- Covers a cooling fan's opening in the deck of an outdoor robot; 80 a year.
- Datum: the deck's top face, on the fan's axis.
- The deck is 2 mm thick with a 57 mm hole. Under it hangs a 60 x 60 x 15 mm fan, with its four holes on a 50 mm square.
- Tapping screws, 2.9 x 25 mm, come up through fan and deck and reach 8 mm above the deck. Their points must not stand out.
- A round, self-adhesive, water-repellent filter, 55.9 mm in diameter and 3 mm thick, must sit inside, clear of the deck, and be changed now and then.
- Keep out fingers and straps; the filter stops finer things.
- Let most of the fan's air through.
- Hands and luggage slide across it.

The screws decide the height: their points end 8 mm above the deck, so the grille is 9 mm high. Their 2.3 mm holes run right through, and the screws cut their own thread in PA12.

From below, a recess 56 mm across and 6.5 mm deep takes the filter, whose own adhesive holds it to the slotted top, with 3.5 mm of air under it. The top is 2.5 mm thick. Its four rings of slots are 3.8 mm wide, too narrow for a finger, between 2.2 mm ribs tied by a diagonal cross. About 1,460 mm² stays open, some 70% of the fan's own ring of 2,100 mm².

At 80 a year powder printing needs no mould, and the recess is open below, so the powder falls out.

The outline is 61 mm square, just over the fan's, with a 1 mm chamfer where luggage slides. Two notches at the foot take a screwdriver to prise it off, once its screws are out.

The model, in build123d:

```python
"""Grille 60."""

from build123d import *

LEAD_IN = 0.3


def section(corners, edge=LEAD_IN):
    """Half section (radius, z) of a round piece, each outside corner broken for a lead-in."""
    turning = sum(a[0] * b[1] - b[0] * a[1] for a, b in zip(corners, corners[1:] + corners[:1]))
    points = []
    for k, here in enumerate(corners):
        p = Vector(*here)
        back, on = Vector(*corners[k - 1]) - p, Vector(*corners[(k + 1) % len(corners)]) - p
        if edge and here[0] and on.cross(back).Z * turning > 0 and abs(back.normalized().dot(on.normalized())) < 0.1 and min(back.length, on.length) > 2.2 * edge:
            points += [p + back.normalized() * edge, p + on.normalized() * edge]
        else:
            points.append(p)
    return Plane.XZ * Face(Wire.make_polygon(points))


def on_face(z, spots, up=True):
    """Places on the face at z, their own z pointing out of it."""
    return [Pos(x, y, z) * Rot(0 if up else 180, 0, 0) for x, y in spots]


def bore_at(places, steps):
    """Cuts a hole of these (radius, depth) steps at each place."""
    tool = Solid.revolve(section([(0, -steps[0][1]), *((r, -depth) for r, depth in steps), *([(0, -steps[-1][1])] if steps[-1][0] else [])], 0), 360, Axis.Z)
    add([at * tool for at in places], mode=Mode.SUBTRACT)


def holes(places, d, depth, blind=False):
    bore_at(places, [(d / 2, -0.5), (d / 2, depth), *([(0, depth + 0.3 * d)] if blind else [])])


def fan_screws(size):
    pitch = {60: 50, 40: 32}[size] / 2
    return [(x, y) for x in (-pitch, pitch) for y in (-pitch, pitch)]


GRILLE_H = 9
GRILLE_ROOM = 6.5
size = 60

with BuildPart() as grille:
    with BuildSketch():
        RectangleRounded(size + 1, size + 1, 3)
    extrude(amount=GRILLE_H)
    chamfer(grille.edges().group_by(Axis.Z)[-1], 1)
    Cylinder(size / 2 - 2, 2 * GRILLE_ROOM, mode=Mode.SUBTRACT)
    with BuildSketch():
        for r in range(size // 2 - 2, 5, -6):
            Circle(r - 0.2)
            Circle(r - 4, mode=Mode.SUBTRACT)
        for angle in (45, -45):
            Rectangle(size, 2.5, rotation=angle, mode=Mode.SUBTRACT)
    extrude(amount=GRILLE_H, mode=Mode.SUBTRACT)
    with PolarLocations((size + 1) / 2, 2):
        Box(2.4, 8, 10, mode=Mode.SUBTRACT)  # to prise it off
    holes(on_face(0, fan_screws(size), False), 2.3, GRILLE_H + 1)

result = grille.part
```
